In the induction motor of a conveyor drum, the cage carries the rotor's current and so makes its torque.

- Core: 66 mm across when finished, 75 mm long. It has 22 closed slots, skewed by 15° over its length: 1.6 mm wide with a round end centred at 19.5 mm radius, widening to 4.6 mm at 30.3 mm. The cage must fill them and join them at both ends.
- The core's surface is ground afterwards; the cage should not be touched.
- Shaft: 25 mm, pressed in later.
- Winding heads surround both ends at 67.5 mm bore.
- Bearings begin 22 mm from one end of the core and 12 mm from the other.
- Duty: 4.24 N m at about 1,690 rpm all day, against a field of 1,800 rpm; 11.1 N m at the peak.
- 600 a year.

Skewed, closed slots can only be filled with melt, so the cage is die cast straight into the core. Its 22 bars take the slots' shape, 43 mm² each.

The end rings were free to choose. In a four-pole rotor with 22 bars, a ring carries 1 / (2 sin 16.4°) = 1.8 times a bar's current. Rings 7 mm high, from 31 to 65.4 mm across, have about 115 mm², or 2.7 times a bar's section, so they run cooler than the bars. Their outside just covers the slots, which end at 65.2 mm, and stays 0.3 mm below the ground surface. They taper toward their free ends, with 1 mm fillets, to leave the die.

A380 casts easily but is the weak point: it conducts less than half as well as pure aluminium, and with it the motor misses its all-day rating. The melt must change to 99.7% aluminium, and the result has to be tested.

The part in CadQuery (millimetres):

```python
"""Rotor cage."""

import cadquery as cq

STACK_L = 75
BARS, BAR_R, BAR_D, SKEW = 22, (19.5, 30.3), (1.6, 4.6), 15
END_RING_BORE, END_RING_D, END_RING_H = 31, 65.4, 7


def rotor_bars():
    """Pear-shaped bars, skewed by one stator slot."""
    (inner, outer), (small, large) = BAR_R, (d / 2 for d in BAR_D)
    skewed = (
        cq.Workplane("XY")
        .moveTo(inner, small)
        .threePointArc((inner - small, 0), (inner, -small))
        .lineTo(outer, -large)
        .threePointArc((outer + large, 0), (outer, large))
        .close()
        .twistExtrude(STACK_L, SKEW)
    )
    bars = cq.Workplane("XY")
    for k in range(BARS):
        bars.add(skewed.rotate((0, 0, 0), (0, 0, 1), 360 * k / BARS))
    return bars


def cage_end_rings():
    rings = cq.Workplane("XY")
    for near, far, end in ((0, -END_RING_H, "<Z"), (STACK_L, STACK_L + END_RING_H, ">Z")):
        rings.add(
            cq.Workplane("XZ")
            .polyline([
                (END_RING_BORE / 2, near), (END_RING_D / 2, near),
                ((END_RING_D - 1) / 2, far), ((END_RING_BORE + 2) / 2, far),
            ])
            .close()
            .revolve(360, (0, 0, 0), (0, 1, 0))
            .faces(end).edges().fillet(1)
        )
    return rings.combine()


result = cage_end_rings().union(rotor_bars())
```
